Carries the rotor of a single-bearing alternator driven by a diesel.

Positions run along the axis from the engine housing's face, toward the bearing:
- coupling hub, bore 60: -36.6 to 35; the shaft may reach -39.6
- aluminium fan, bore 65: 35 to 90
- laminated rotor core, bore 70: 220 to 420, about 70 kg with its coils, 1.2 from the stator
- exciter core, bore 60: 535 to 575
- laminate diode carrier, bore 55: 592 to 602, held by a 55 circlip
- ball bearing 45 x 100 x 25, from 625

Hub, fan and rotor core each have a keyway for an 18 x 11 x 50 key. All parts are shrunk or pressed on.

Torque: 311 N m peak at 1,800 rpm. The rotor is balanced.

300 a year.

Torque is mild: 311 N m on a 60 seat, less its keyway, is 8 MPa. Stiffness matters more, because the core runs 1.2 from the stator. At about 70 thick over a span of 675, its 70 kg bends the shaft by only 0.02.

So I turn it from C45 with a collar of 80 in the middle, from 90 to 220, and step down both ways. Hub and fan go on from the engine's end, everything else from the bearing's end, each against its own shoulder and past smaller seats.

The seats are ground for grip: 0.06 over for steel hubs and cores, 0.08 for the aluminium fan and the laminate carrier, 0.01 for the bearing. Shoulders have a 1 mm chamfer as a lead-in.

Three keyways, 7 deep, lie in one line, so one set-up mills them all. A groove of 52 diameter takes the circlip. Centre holes at both ends serve turning, grinding and balancing alike.

CAD program (FreeCAD, mm):

```python
"""Shaft."""

import math
import FreeCAD as App
import Part
from FreeCAD import Vector

PX = Vector(1, 0, 0)
DISC_X = -39.6
HUB_END = 35
FAN_END = 90
CORE_X0 = 220
CORE_L = 200
CORE_MID = CORE_X0 + CORE_L / 2
EXCITER_X = 535
RECTIFIER_X = 592
RECTIFIER_T = 10
BEARING_X = 625
BEARING = (45, 100, 25)
HUB_SEAT, FAN_SEAT, SHAFT_D, CORE_SEAT, SHAFT_NECK, EXCITER_SEAT, RECTIFIER_SEAT = 60, 65, 80, 70, 65, 60, 55
LEAD_IN, CENTRE_D, CENTRE_PILOT, CENTRE_DEPTH = 1, 8.5, 4, 9  # centre holes DIN 332 A4
SHRINK = 0.06
SOFT_SHRINK = 0.08
CIRCLIP_X = RECTIFIER_X + RECTIFIER_T
CIRCLIP_GROOVE_D = 52
CIRCLIP_GROOVE_W = 2.15
KEY_W = 18
KEY_L = 50
KEY_DEPTH = 7
KEYS = ((-3, HUB_SEAT), (CORE_MID, CORE_SEAT), ((HUB_END + FAN_END) / 2, FAN_SEAT))


def oblong(length, width, x, z):
    """A face with round ends, lying along x at height z."""
    r = width / 2
    u = length / 2 - r
    a, b = Vector(x - u, -r, z), Vector(x + u, -r, z)
    c, d = Vector(x + u, r, z), Vector(x - u, r, z)
    return Part.Face(Part.Wire([
        Part.LineSegment(a, b).toShape(),
        Part.Arc(b, Vector(x + u + r, 0, z), c).toShape(),
        Part.LineSegment(c, d).toShape(),
        Part.Arc(d, Vector(x - u - r, 0, z), a).toShape(),
    ]))


def turned(*profile):
    """Revolves corners (x, radius) about the x axis."""
    points = [Vector(x, r, 0) for x, r in profile]
    return Part.Face(Part.makePolygon(points + points[:1])).revolve(Vector(0, 0, 0), PX, 360)


SHAFT_STEPS = [(DISC_X, HUB_END, HUB_SEAT + SHRINK), (HUB_END, FAN_END, FAN_SEAT + SOFT_SHRINK), (FAN_END, CORE_X0, SHAFT_D),
               (CORE_X0, CORE_X0 + CORE_L, CORE_SEAT + SHRINK), (CORE_X0 + CORE_L, EXCITER_X, SHAFT_NECK),
               (EXCITER_X, RECTIFIER_X, EXCITER_SEAT + SHRINK), (RECTIFIER_X, BEARING_X, RECTIFIER_SEAT + SOFT_SHRINK),
               (BEARING_X, BEARING_X + BEARING[2] + 2, BEARING[0] + 0.01)]  # from, to, diameter
SHAFT_END = SHAFT_STEPS[-1][1]

# each step has a lead-in chamfer where it stands above its neighbour
diameters = [0] + [d for start, end, d in SHAFT_STEPS] + [0]
profile = [(DISC_X, 0)]
for (start, end, d), before, after in zip(SHAFT_STEPS, diameters, diameters[2:]):
    if d > before:
        profile += [(start, d / 2 - LEAD_IN), (start + LEAD_IN, d / 2)]
    else:
        profile.append((start, d / 2))
    if d > after:
        profile += [(end - LEAD_IN, d / 2), (end, d / 2 - LEAD_IN)]
    else:
        profile.append((end, d / 2))
profile.append((SHAFT_END, 0))
shaft = turned(*profile)

cone = (CENTRE_D - CENTRE_PILOT) / 2 / math.tan(math.radians(30))
for x, s in ((DISC_X, 1), (SHAFT_END, -1)):
    shaft = shaft.cut(turned((x, 0), (x, CENTRE_D / 2), (x + s * cone, CENTRE_PILOT / 2),
                             (x + s * (CENTRE_DEPTH - 0.7), CENTRE_PILOT / 2), (x + s * CENTRE_DEPTH, 0)))

groove = Part.makeCylinder(SHAFT_D / 2, CIRCLIP_GROOVE_W, Vector(CIRCLIP_X, 0, 0), PX)
groove = groove.cut(Part.makeCylinder(CIRCLIP_GROOVE_D / 2, CIRCLIP_GROOVE_W, Vector(CIRCLIP_X, 0, 0), PX))
shaft = shaft.cut(groove)

for x, d in KEYS:
    shaft = shaft.cut(oblong(KEY_L, KEY_W, x, d / 2 - KEY_DEPTH).extrude(Vector(0, 0, d / 2 + KEY_DEPTH)))

result = shaft
Part.show(result)
```
